Owners remove this frame from under a robot vacuum to clean its roller; in place, it keeps the roller's free end up. Datum: robot centre at floor level; x left, y aft, z up.

- Chassis opening: x −83.3 to 96.8, y 6.7 to 54, open at the back; its floor lies from z 11 to 13.
- Roller: 37 mm across, axis y 30, z 18, x −68.5 to 81.5. It must touch the floor.
- Free-end bearing: 12 mm square, x 84.2 to 91.2, underside z 12.
- Gear case at the other end: radius 11.9 round the roller axis, beyond x −74; its 18 mm collar reaches in to x −71.2.
- Housing above: underside z 13; inner rear corners at y 51.2, x −72 and 84.2; front wall notched up to z 15.6 for tabs, at x −47 to −33 and 46 to 60.
- Carries a replaceable rubber lip, 0.9 mm thick (1.1 mm measured level) and 151.6 mm long, rising aft at 55° from y 42.6 at the floor; its upper edge is a flat flange 1 mm thick.
- Stay at least 3 mm above the floor.
- No tools; 200,000 a year.

A shallow tray does all the jobs: it frames the roller, props its bearing and holds the lip. I mould it in ABS, which suits snap tabs, with 1.8 mm walls. It spans 179.5 x 46 mm, and its chamfered underside lies 4 mm above the floor. The 152 x 35.6 mm mouth lets the bristles through.

Four tabs grip the chassis floor by about 0.55 mm. Over 7.6 mm of free length and 1.15 mm thickness, the strain is 1.5 × 1.15 × 0.55 / 7.6² = 1.6 %, acceptable for repeated opening. Sloped barbs let go when pulled.

A rib rises to z 12 under the bearing. Round cuts clear the gear case and its collar. The lip lies on a 55° ramp with its 1 mm upper edge in a 0.9 mm groove, where the housing clamps it by 0.1 mm. Two rear posts stand in the housing's corners and stop the tray sliding aft.

The model, in CadQuery:

```python
"""Guard."""

from math import radians, tan
import cadquery as cq

DRAFT = 1  # every upright wall leans
FLOOR_TOP = 13
ROLLER_Y = 30
ROLLER_Z = 18
TUNNEL_R = 20.5
TUNNEL_LEFT = 84.2
TUNNEL_RIGHT = -72
GUARD, MOUTH, GUARD_Z, GUARD_TABS = (-83, 96.5, 7, 53), (-70, 82, 11.3, 46.9), 4, (-40, 53)
LIP_Y, LIP_SLOPE, LIP_T, LIP_FOOT, LIP_L = 42.6, 55, 1.1, 49.4, 151.6  # the rubber scoop behind the roller
DRIVE_X = -74
CAP_X = 84.2
CAP = 12
FELT_D = 18


def block(x0, x1, y0, y1, start, end, corner=0, draft=None):
    """A block from one level to another that narrows by its draft; those to 3 mm have none."""
    if draft is None:
        draft = 0 if abs(end - start) < 3.01 else DRAFT
    sketch = cq.Sketch().rect(x1 - x0, y1 - y0)
    if corner:
        sketch = sketch.vertices().fillet(corner).reset()
    return (
        cq.Workplane("XY", origin=((x0 + x1) / 2, (y0 + y1) / 2, start))
        .placeSketch(sketch)
        .extrude(end - start, taper=draft)
    )


def bar(points, start, end):
    """A section in y and z, extruded along x."""
    return cq.Workplane("YZ", origin=(start, 0, 0)).polyline(points).close().extrude(end - start)


def bore(diameter, start, end):
    """A cylinder on the roller's axis."""
    return cq.Workplane("YZ", origin=(start, ROLLER_Y, ROLLER_Z)).circle(diameter / 2).extrude(end - start)


def snap_tab(foot, catch):
    """A tab that rises behind x = 0; its barb reaches over an edge on the +x side, and lets go by a ramp."""
    return (
        cq.Workplane("XZ")
        .polyline([(-1.15, foot), (0, foot), (0.1, catch - 0.2), (0.9, catch + 0.45), (0.9, catch + 0.7), (-0.1, catch + 2.4), (-0.95, catch + 2.4)])
        .close()
        .extrude(3.4, both=True)
    )


def scoop(z):
    """Where the face of the lip lies at a height."""
    return LIP_Y + z / tan(radians(LIP_SLOPE))


x0, x1, y0, y1 = GUARD
tabs = [((x, y0, 0), -90) for x in GUARD_TABS] + [((x1, 47, 0), 0), ((x0, 47, 0), 180)]

part = block(*GUARD, FLOOR_TOP, GUARD_Z, corner=1.5).faces("<Z").edges().chamfer(1)
part = part.cut(block(x0 + 1.8, x1 - 1.8, y0 + 1.8, y1 - 1.8, FLOOR_TOP, GUARD_Z + 1.8))
part = part.union(block(DRIVE_X + 0.3, TUNNEL_RIGHT + 0.2, y0 + 1, y1 - 1, GUARD_Z + 1, FLOOR_TOP))
part = part.union(block(TUNNEL_LEFT - 0.2, TUNNEL_LEFT + 1.6, y0 + 1, y1 - 1, GUARD_Z + 1, FLOOR_TOP))
part = part.union(block(CAP_X + 4, CAP_X + 5.6, ROLLER_Y - 5, ROLLER_Y + 5, GUARD_Z + 1, ROLLER_Z - CAP / 2))
part = part.cut(block(TUNNEL_LEFT - 1, TUNNEL_LEFT + 3, ROLLER_Y - CAP / 2 - 0.3, ROLLER_Y + CAP / 2 + 0.3, FLOOR_TOP, ROLLER_Z - CAP / 2))

back = ROLLER_Y + TUNNEL_R + 0.5  # two posts in the tunnel's rear corners keep it from sliding aft
for x in (TUNNEL_RIGHT + 1, TUNNEL_LEFT - 1.1):
    part = part.union(block(x - 1.1, x + 1.1, back - 4.2, y1 - 1, GUARD_Z + 1, FLOOR_TOP))
    part = part.union(block(x - 0.8, x + 0.8, back - 4, back, FLOOR_TOP, FLOOR_TOP + 3))

# the lip lies on a ramp with its foot in a groove, and the roller housing clamps its upper edge
ends = [(MOUTH[0] + MOUTH[1] + way * (LIP_L + 0.2)) / 2 for way in (-1, 1)]
part = part.cut(block(*ends, back - 1, y1 + 1, FLOOR_TOP, FLOOR_TOP - 0.9))
part = part.union(
    bar(
        [(MOUTH[3], GUARD_Z + 0.5), (LIP_FOOT, GUARD_Z + 0.5), (LIP_FOOT, 7.6), (scoop(7.6) + LIP_T, 7.6)],
        MOUTH[0] - 1,
        MOUTH[1] + 1,
    )
)
part = part.cut(bore(24.4, x0 - 1, x0 + 3))
part = part.cut(bore(FELT_D + 0.6, DRIVE_X, TUNNEL_RIGHT + 1))
part = part.cut(block(*MOUTH, GUARD_Z - 0.5, GUARD_Z + 2.5, corner=1))
part = part.cut(
    bar([(scoop(GUARD_Z) + LIP_T, GUARD_Z), (scoop(7) + LIP_T, 7), (scoop(GUARD_Z) - 1, 7)], *MOUTH[:2])
)

slot = block(-2.4, 1, -4.6, 4.6, FLOOR_TOP, GUARD_Z + 1.8, draft=0.5)
tab = snap_tab(GUARD_Z + 1.5, FLOOR_TOP + 0.05).translate((-0.05, 0, 0))
for at, angle in tabs:
    part = part.cut(slot.rotate((0, 0, 0), (0, 0, 1), angle).translate(at))
    part = part.union(tab.rotate((0, 0, 0), (0, 0, 1), angle).translate(at))

result = part
```
